A side panel for a robot's forearm, there to hide a servo and its moving crank and to give the limb its shape. Datum: the forearm's turning axis is z, with 0 at the elbow's level and negative toward the hand; x points out of this side, y to the back.

- The frame's side is closed, and flat at x = 25 down to z = −82, then tapers to x = 19.5 at z = −118.
- Pilots for M3 screws at y = 54: at z = −34, 11 mm deep; at z = −79, right through the frame's side, which is 8 mm thick there and has the servo's ear 1 mm behind it.
- To hide: at least y = 35 to 57, z = −41 to −95. The servo lies at y = 44 to 64, z = −49 to −86; its crank and link, at z = −92 to −108, swing out as far as y = 84.
- The hand's root begins at z = −129; its collar, 21 mm in radius about the axis, reaches up to z = −118.
- It turns with the frame and carries no load but knocks and handling.
- It comes off with a cross-head driver. The servo comes out at the frame's back, with the panel on or off.
- Indoors. 60 a year.

The panel only has to cover and survive knocks, so it is PLA. It is printed standing on its straight front edge, where it is 46 mm tall on a foot 77 mm long and also only 1.2 mm wide, with a brim, and with support under the upper post, which starts in mid-air. On its lower edge it would stand 113 mm tall on a foot 28 mm long and 1.2 mm wide.

Its back leans 8.5°, close to the frame's own taper. That leaves about 0.2 mm at z = −82 and 0.4 at z = −118, so the lower half stays slim while the upper half stands off the frame. Two 8 mm posts bridge the gap to x = 25, one about 7 mm long and one under 1. The upper screw is therefore an M3 × 20 and the lower an M3 × 12; they go 9 and 7.7 mm into the frame. The lower one ends 0.3 mm short of the wall's inner face, so a longer screw there would run into the servo's ear. Both heads sit in shallow recesses and stand about 2 mm proud.

The five-sided outline runs from about y = 18 to 67 and z = −10 to −123, past the servo at the front, top and bottom and short of the hand's root, and 5 mm outside its collar; a narrow strip of the servo shows at the back. The crank is not hidden: at one end of the wrist's turn it swings out to y = 84, over 25 mm past the panel's edge, where fingers can reach it. To hide it, the frame's back needs a cover of its own that reaches past y = 84 from z = −92 to −108. The panel is 2 mm thick at its sides and crowned by another 2.6, with bevelled edges and a 27° facet along the top.

The model, in build123d:

```python
"""Forearm outer armour."""

import math
from build123d import *

M3_CLEAR = 3.4
M3_SINK = 6.4
CARRIER_SIDE = {1: 25, -1: -39}
ARMOUR_HOLES = {1: ((54, -34), (54, -79)), -1: ((54, -45), (39.3, -70))}
FOREARM_OUTER = ([(20, -43), (67, -10), (62, -80), (49, -123), (18, -122)], 37.5, 8.5, 2)
PX = (1, 0, 0)
PY = (0, 1, 0)
PZ = (0, 0, 1)
ADD, CUT, KEEP = Mode.ADD, Mode.SUBTRACT, Mode.INTERSECT


def spot(frame, *p):
    return (frame * Pos(*p)).position


def way_in(frame, way):
    return spot(frame, *way) - frame.position


def facing(at, z, x=None):
    return Location(Plane(tuple(at), x_dir=x, z_dir=tuple(z)))


def armour_screws(armour):
    """A side armour's two screws, each with the length that gives it 6 to 10 mm in the frame, whose sides are at CARRIER_SIDE."""
    _, x0, lean, _ = armour
    side = math.copysign(1, x0)
    heads = [(x0 + z * math.tan(math.radians(lean)) + side * 3.6, y, z) for y, z in ARMOUR_HOLES[side]]
    return [((head, (side, 0, 0)), min(n for n in (10, 12, 16, 20) if n - abs(head[0] - CARRIER_SIDE[side]) >= 6)) for head in heads]


def outline(points):
    """A polygon; a third number rounds that corner."""
    area = sum(p[0] * q[1] - q[0] * p[1] for p, q in zip(points, points[1:] + points[:1]))
    with BuildSketch() as s:
        Polygon(*[p[:2] for p in (points if area > 0 else points[::-1])], align=None)
        for p in points:
            if len(p) > 2:
                fillet(s.vertices().sort_by_distance((*p[:2], 0))[0], p[2])
    return s.sketch


def arched(points):
    """A polygon in which a pair of points (through, to) is an arc."""
    with BuildSketch() as s:
        with BuildLine():
            at = points[0]
            for p in points[1:] + points[:1]:
                if isinstance(p[0], tuple):
                    ThreePointArc(at, *p)
                    at = p[1]
                else:
                    Line(at, p)
                    at = p
        make_face()
    return s.sketch


def prism(axis, start, end, sketch, mode=ADD, frame=Location()):
    """Extrudes a sketch along an axis; its two coordinates are the other axes, in order."""
    start, end = sorted((start, end))
    plane, way = {"X": (Plane.YZ.offset(start), PX), "Y": (Plane.XZ.offset(-start), PY), "Z": (Plane.XY.offset(start), PZ)}[axis]
    return extrude(frame * (plane * sketch), amount=end - start, dir=way_in(frame, way), mode=mode)


def pegs(rows, d, start, end, mode=CUT, frame=Location()):
    """Cylinders along each row's way, from start to end (negative: into the work)."""
    with Locations(*[frame * facing(*row) * Pos(0, 0, (start + end) / 2) for row in rows]):
        Cylinder(d / 2, abs(end - start), mode=mode)


def clearances(rows, depth, sink=0, d=M3_CLEAR, frame=Location()):
    pegs(rows, d, 1, -depth, frame=frame)
    if sink:
        pegs(rows, M3_SINK, 0, sink, frame=frame)


armour = FOREARM_OUTER
facets = [(*FOREARM_OUTER[0][:2], 27)]

points, x0, lean, edge = armour
side, ys, zs = math.copysign(1, x0), [p[0] for p in points], [p[1] for p in points]
mid, half, level = (max(ys) + min(ys)) / 2, (max(ys) - min(ys)) / 2 + 1, sum(zs) / len(zs)
tilt, stretch = Pos(x0, 0, 0) * Rot(0, lean, 0), 1 / math.cos(math.radians(lean))
corners = lambda inset: [(y - inset * (y - mid) / half, z * stretch - 1.6 * math.copysign(inset, z - level), 1.6) for y, z in points]
face = lambda x, inset: tilt * (Plane.YZ.offset(side * x) * outline(corners(inset)))
rows = [row for row, _ in armour_screws(armour)]
with BuildPart() as plate:
    loft([face(0, 0), face(edge - 0.8, 0), face(edge + 3, 2.5)], ruled=True)
    prism("Z", -150, 20, arched([(-side, mid - half), (side * edge, mid - half),
                                 ((side * (edge + 2.6), mid), (side * edge, mid + half)), (-side, mid + half)]), KEEP, tilt)
    for p, q, angle in facets:
        along, rise = tilt * facing((side * 1, p[0], p[1] * stretch), (0, q[0] - p[0], (q[1] - p[1]) * stretch), PX), math.tan(math.radians(angle))
        prism("Z", -130, 130, outline([(-side * rise, -1), (side * 30 * rise, 30), (side * 30 * rise, -1)]), CUT, along)
    for row in rows:
        pegs([row], 8, -2.4, -abs(row[0][0] - CARRIER_SIDE[side]), ADD)
    clearances(rows, 20, sink=7)

result = plate.part
```
